Two flat straps hold an immersion pump's stack together. Each needs a foot that grips under the inlet bell at the bottom; that foot is your part.

Measure y inward from the strap's inner face and z up from the bell's underside. The strap is stainless 304, 25 mm wide and 4 mm thick, and ends at z −4. It pulls up with 2.7 kN. The chamber wall that takes this force stands on the bell, on average at y 1.1. The bell is 0.8 mm sheet with a 5.5 mm hole at y 5.5, on the strap's centre line, for locating the foot so that it cannot slip outward.

A strainer disc, edge at y 11.4, must come off downward with the straps still tight. The tank leaves 14 mm of room below the bell.

Coolant, 5 to 60 °C. 16,000 a year.

The force comes down almost beside the strap, so a short, flat block is enough. I blank it from 4 mm stainless 304 and weld it square to the strap's inner face, right through the butt and over the full 25 mm.

At the weld the bending stress is 2,700 × 1.1 / (25 × 4² / 6) = 45 MPa, and the shear is 2,700 / 100 = 27 MPa. A bent strap end would have a radius in the corner and push the bearing point further inward; the square joint keeps the lever short.

The hook is 11 mm deep, which ends 0.4 mm short of the strainer, so the disc comes out past it.

A 5 mm peg, half-sheared 1.5 mm out of the top face, enters the bell's hole. It reaches through the 0.8 mm sheet and stops the hook from sliding off outward. No separate pin is needed, and 2.5 mm of thickness still joins the peg to the block.

The model, in CadQuery:

```python
"""Strap hook. Welded on square, so that the stack bears close to the strap; a half-sheared peg locks it in the bell. Origin as in the brief, but y runs outward here, so the hook lies at negative y"""

import cadquery as cq

STRAP_W = 25
STRAP_T = 4
STRAP_HOOK = 11
PEG_D = 5
PEG_H = 1.5

hook = (
    cq.Workplane("XY")
    .box(STRAP_W, STRAP_HOOK, STRAP_T, centered=(True, False, False))
    .translate((0, -STRAP_HOOK, -STRAP_T))
)
peg = (
    cq.Workplane("XY", origin=(0, -STRAP_HOOK / 2, 0))
    .circle(PEG_D / 2)
    .extrude(PEG_H)
)
hook = hook.union(peg).cut(peg.translate((0, 0, -STRAP_T)))

result = hook
```
